Above the battery door of a toy robot's backpack, the two halves of a plastic hood leave an opening that needs a cover in a second colour. Measured from the middle of the door's upper edge, the opening is 36 mm wide and runs up to 12.7 mm in the middle and 11.7 mm at its sides; measured inward from the door's outer face, the hood's wall lies from about 0.9 to 2.1 mm deep beside the opening, and a rib on each hood half stands behind it at 4.4 mm, between heights 1.6 and 9.6 mm. Behind its wall the hood is open below up to 19.5 mm from the middle; from there a floor, with its top at 1.9 mm, runs out to the hood's side, which at 2.75 mm deep lies 22.7 mm from the middle. The hood halves close from left and right, the door is taken off often and must not free the cover, children will pick at it, and we need 100,000 a year.

The hood closes sideways round this piece, so the hood itself can hold it and no screw is needed. Two ears, 7.5 mm high and 1.45 mm thick, stand 3.5 mm out of its sides. They lie from 2.75 to 4.2 mm deep, between the hood's wall and the ribs, and cannot leave outward or inward once the halves are shut. The door touches none of this.

The ears' length and lower edge follow from the hood's floor, which alone keeps the strip from sliding down and out when the door is off. It would catch ears that stand 2 mm out by only 0.3 mm, or one of them by 0.1 mm if the strip lies 0.2 mm to one side, and a child could pull the strip free. At 3.5 mm the floor catches them by 1.8 mm, or one of them by 1.6 mm with the strip to one side, and 1.4 mm stays free to the hood's side. The ears start at 2.1 mm, 0.2 mm above that floor. If they started at 3.4 mm, the strip would sink by 1.5 mm, and its lower edge, which lies 0.4 mm above the door, would hang 1.1 mm into the door's place; as it is, the strip sinks by only 0.2 mm, which keeps it off the door.

The visible part is a shallow ABS tray with 1.1 mm walls, 35.6 mm wide, which leaves 0.2 mm on each side. Its upper edge is slightly arched, because the opening is lower at its sides. It stands 1 mm out beyond the door's face, with a 0.8 mm round edge. Moulding suits the number, and the tray and its ears come straight out of a two-part mould without slides.

The part in CadQuery (millimetres):

```python
"""Hood strip. Its two ears lie behind the hood's wall, just above the hood's floor.

The middle of the door's upper edge is at x = 0, y = 58.4; y points up, and z points outward from the door's outer face.
"""

import math
import cadquery as cq

THIN_WALL = 1.1
DRAFT = 1
STRIP_HALF, STRIP_TOP = 17.8, 70.4
HOOD_FOOT = 58.7
CORNER_RADIUS, CROWN_RADIUS = 1.5, 150


def strip_skin(inset=0.0):
    """The strip's outer form, or its hollow when inset by the wall."""
    r, foot, peak = CORNER_RADIUS, HOOD_FOOT + 0.1, STRIP_TOP + 0.3
    # the upper edge falls from the peak to both sides, with a wide arc in the middle
    fall = math.atan2(peak - (STRIP_TOP - 0.9), STRIP_HALF)
    s, c = math.sin(fall), math.cos(fall)
    corner_x = STRIP_HALF - r
    corner_y = peak - corner_x * math.tan(fall) - r / c
    shoulder_x, shoulder_y = corner_x + r * s, corner_y + r * c
    crown_x = CROWN_RADIUS * s
    crown_y = peak - crown_x * math.tan(fall)

    profile = (
        cq.Workplane("XY", origin=(0, 0, -4.2 - inset))
        .moveTo(-corner_x, foot)
        .lineTo(corner_x, foot)
        .tangentArcPoint((STRIP_HALF, foot + r), relative=False)
        .lineTo(STRIP_HALF, corner_y)
        .tangentArcPoint((shoulder_x, shoulder_y), relative=False)
        .lineTo(crown_x, crown_y)
        .tangentArcPoint((-crown_x, crown_y), relative=False)
        .lineTo(-shoulder_x, shoulder_y)
        .tangentArcPoint((-STRIP_HALF, corner_y), relative=False)
        .lineTo(-STRIP_HALF, foot + r)
        .tangentArcPoint((-corner_x, foot), relative=False)
        .close()
    )
    if inset:
        return profile.offset2D(-inset).extrude(5.2, taper=DRAFT)
    return profile.extrude(5.2, taper=DRAFT).faces(">Z").edges().fillet(0.8)


ears = (
    cq.Workplane("XY", origin=(0, (60.5 + 68) / 2, -4.2))
    .sketch()
    .rect(2 * (STRIP_HALF + 3.5), 68 - 60.5)
    .vertices()
    .fillet(0.6)
    .finalize()
    .extrude(4.2 - 2.75, taper=DRAFT)
)

result = strip_skin().union(ears).cut(strip_skin(THIN_WALL))
```
